Two small servo motors lie in a robot's forearm, each driving a toothed belt toward the wrist, and each needs a mount that sets the belt's tension. With the motor's shaft as origin and x toward the wrist, a milled ledge has two M4 threads at x = ±35, y = 12 mm. The pocket round it spans x = ±47.7 and y = ±23. The motor hangs below, 40 mm square, with a 30 mm pilot 2.5 mm high, a 5 mm flange and four holes for M4 on a 46 mm circle. It must move 2 mm away from the wrist to tighten and 5.5 mm toward it to free the belt. Belt pull reaches about 85 N. 600 a year.

I cut the mount from 4 mm S235 by laser and tap it in a jig. Four millimetres gives the motor's M4 screws a full diameter of thread and is more than the pilot's height, so the pilot stays within the plate. The pilot hole is 30.3 mm.

Two 4.5 mm slots with 7.5 mm between end centres give the whole travel. Because the travel is uneven, slots and outline are shifted 1.75 mm away from the wrist. The plate is 87 × 44 mm: at either end of its travel it still clears the pocket by about 0.5 mm, and 1 mm remains at each long side. The slots end nearly 10 mm from the nearest motor thread, so the web between them stays stiff. The plate is zinc plated.

The part in FreeCAD (millimetres):

```python
"""Wrist motor plate."""

import math
import FreeCAD as App
import Part
from FreeCAD import Vector


def polar(radius, angle):
    return radius * math.cos(math.radians(angle)), radius * math.sin(math.radians(angle))


def ring(circle, count):
    """Places on a bolt circle; they straddle the x axis."""
    start = 180 / count
    return [Vector(*polar(circle / 2, start + 360 * k / count), 0) for k in range(count)]


CLEAR = {3: 3.4, 4: 4.5, 5: 5.5, 6: 6.6, 8: 9, 10: 11}
WRIST_MOTOR = dict(circle=46, m=4, pilot=30)
TIGHTEN, SLACKEN = 2, 5.5  # a motor plate's travel each way; slackened, its belt lifts over the pulleys' flanges
WRIST_PLATE = dict(thick=4, long=87, high=44, slots=35, slot_y=12)


def slot(x, y, travel, width, thick):
    """A slot along x about (x, y), with its arc centres a travel apart."""
    h, r = travel / 2, width / 2
    a, b, c = Vector(x - h, y + r, 0), Vector(x - h - r, y, 0), Vector(x - h, y - r, 0)
    d, e, f = Vector(x + h, y - r, 0), Vector(x + h + r, y, 0), Vector(x + h, y + r, 0)
    outline = [Part.Arc(a, b, c), Part.LineSegment(c, d), Part.Arc(d, e, f), Part.LineSegment(f, a)]
    return Part.Face(Part.Wire([g.toShape() for g in outline])).extrude(Vector(0, 0, thick))


WRIST_PLATE_THREADS = ring(WRIST_MOTOR["circle"], 4)

thick, long, high = WRIST_PLATE["thick"], WRIST_PLATE["long"], WRIST_PLATE["high"]
middle = (TIGHTEN - SLACKEN) / 2
plate = Part.makeBox(long, high, thick, Vector(middle - long / 2, -high / 2, 0))
corners = [e for e in plate.Edges if abs(e.BoundBox.ZLength - thick) < 0.01]
plate = plate.makeFillet(5, corners)

cuts = [
    slot(middle + x, WRIST_PLATE["slot_y"], TIGHTEN + SLACKEN, CLEAR[4], thick)
    for x in (-WRIST_PLATE["slots"], WRIST_PLATE["slots"])
]
cuts.append(Part.makeCylinder(WRIST_MOTOR["pilot"] / 2 + 0.15, thick))
cuts += [Part.makeCylinder(WRIST_MOTOR["m"] / 2, thick, at) for at in WRIST_PLATE_THREADS]

result = plate.cut(cuts)
Part.show(result)
```
